Inside a ball thrower, balls of 73 to 75.5 mm fall from a fixed feeder to a head that tilts through 50°, and this part guides them. Dimensions are back and up from the tilt pivot. The feeder's 80 mm hole is centred 215 mm back, in a plate whose underside is at 140.5 mm. The head's catcher is 66 mm wide and sweeps a radius of 254 mm. Above the ball's line turns a launch wheel of 90 mm, centred at (96, 79) when the head is level, which a falling ball must not touch. Frame walls stand 64 mm either side of the centre, with M4 fixing points at (250, 105) and (215, −124). A pair of 5 mm light-beam sensors counts balls at (215, 120). It is used outdoors; 400 a year.

The catcher moves on an arc, so the rear wall has to follow it. I make the wall in three flats, each turned 15° from the last and touching a 264 mm radius: 10 mm outside the catcher's sweep. Flats can be bent on a press brake from one laser-cut blank of 1.5 mm 5052, while a curved wall with cheeks on it cannot.

The cheeks stand 84 mm apart. That leaves 8.5 mm for the largest ball and 9 mm on each side of the catcher. They reach 68 mm forward, past the middle of a ball that falls 49 mm in front of the wall, and each flat has its own pair, so the bends stay free.

One cheek runs on into a wing, 58 mm wide, between heights 65 and 100 mm. It crosses in front of the ball and keeps it off the wheel. The cheeks have 7.1 mm holes for standoffs and 5.2 mm holes for the sensors.

CAD program (CadQuery, mm):

```python
"""Chute. A channel in three facets: upright under the drop hole, then round the catcher's path. A wing of one cheek keeps the ball off the upper wheel.

y runs back and z up, but not from the tilt pivot: that lies at y = -113, z = 320."""

import math
import cadquery as cq

STANDOFF_HOLE = {3: 4.2, 4: 7.1}
FRAME_TOP = 460.5
PIVOT_Y, PIVOT_Z = -113, 320
FEED_Y = 44
POCKET_R = 58
CHUTE_W, CHUTE_T, CHUTE_R, CHUTE_DEPTH, CHUTE_BEND, CHUTE_FACETS, GATE_Z = 84, 1.5, 264, 68, 15, (68, 55), 440
CHUTE_SCREWS, GUARD_Y, GUARD_Z, GUARD_W = [(137, 425), (102, 196)], 62.5, (385, 420), 58  # y, z


def sin(degrees):
    return math.sin(math.radians(degrees))


def cos(degrees):
    return math.cos(math.radians(degrees))


def tan(degrees):
    return math.tan(math.radians(degrees))


def bend(a, b, out, up, t, r, angle=90):
    """A bend in sheet, which leaves the edge from a to b along out and turns toward up; a and b lie on its inner face."""
    a, b, out, up = cq.Vector(a), cq.Vector(b), cq.Vector(out), cq.Vector(up)
    normal = out.cross(up)
    arc = lambda radius: [(radius * sin(k), r - radius * cos(k)) for k in (0, angle / 2, angle)]
    inner, outer = arc(r), arc(r + t)
    return (
        cq.Workplane(cq.Plane(a, out, normal))
        .moveTo(*inner[0])
        .threePointArc(inner[1], inner[2])
        .lineTo(*outer[2])
        .threePointArc(outer[1], outer[0])
        .close()
        .extrude((b - a).dot(normal))
    )


DROP = (0, FEED_Y + POCKET_R)
CHUTE_TOP = cq.Plane(origin=(0, PIVOT_Y + CHUTE_R, FRAME_TOP - 1), xDir=(1, 0, 0), normal=(0, -1, 0))

t, edge, gap = CHUTE_T, CHUTE_W / 2 - CHUTE_T, 2
facet, lengths = CHUTE_TOP, [round(CHUTE_TOP.origin.z - PIVOT_Z + CHUTE_R * tan(CHUTE_BEND / 2)), *CHUTE_FACETS]
slope = CHUTE_DEPTH * tan(CHUTE_BEND / 2)

chute = cq.Workplane()
for k, length in enumerate(lengths):
    # each facet is drawn flat: y up the chute, z into the channel
    corners = [(-gap, t), (gap - length, t), (gap + slope - length, CHUTE_DEPTH), (-gap - slope * (k > 0), CHUTE_DEPTH)]
    cheek = (
        cq.Workplane("YZ", origin=(CHUTE_W / 2, 0, 0))
        .polyline(corners)
        .close()
        .extrude(t)
        .faces(">Z")
        .edges("|X")
        .fillet(4)
        .union(bend((edge, -gap, 0), (edge, gap - length, 0), (1, 0, 0), (0, 0, 1), t, t))
    )
    channel = (
        cq.Workplane("XY", origin=(-edge, -length, -t))
        .box(2 * edge, length, t, centered=False)
        .union(cheek)
        .union(cheek.mirror("YZ"))
    )
    if k < len(CHUTE_FACETS):
        channel = channel.union(bend((-edge, -length, 0), (edge, -length, 0), (0, -1, 0), (0, 0, 1), t, t, CHUTE_BEND))
    chute = chute.union(channel.val().moved(facet.location))
    facet = cq.Plane(
        facet.location
        * cq.Location((0, -length, t))
        * cq.Location((0, 0, 0), (1, 0, 0), -CHUTE_BEND)
        * cq.Location((0, 0, -t))
    )

for d, places in ((STANDOFF_HOLE[4], CHUTE_SCREWS), (5.2, [(DROP[1], GATE_Z)])):
    chute = chute.cut(cq.Workplane("YZ").pushPoints(places).circle(d / 2).extrude(CHUTE_W, both=True))

guard_h = GUARD_Z[1] - GUARD_Z[0]
wing = cq.Workplane("XY", origin=(CHUTE_W / 2, GUARD_Y + t, GUARD_Z[0])).box(
    t, CHUTE_TOP.origin.y - CHUTE_DEPTH - GUARD_Y - t, guard_h, centered=False
)
guard = (
    cq.Workplane("XY", origin=(edge - GUARD_W, GUARD_Y - t, GUARD_Z[0]))
    .box(GUARD_W, t, guard_h, centered=False)
    .faces("<X")
    .edges("|Y")
    .fillet(4)
)
chute = (
    chute.union(wing)
    .union(bend(*[(CHUTE_W / 2, GUARD_Y + t, z) for z in GUARD_Z], (0, -1, 0), (-1, 0, 0), t, t))
    .union(guard)
)

result = chute
```
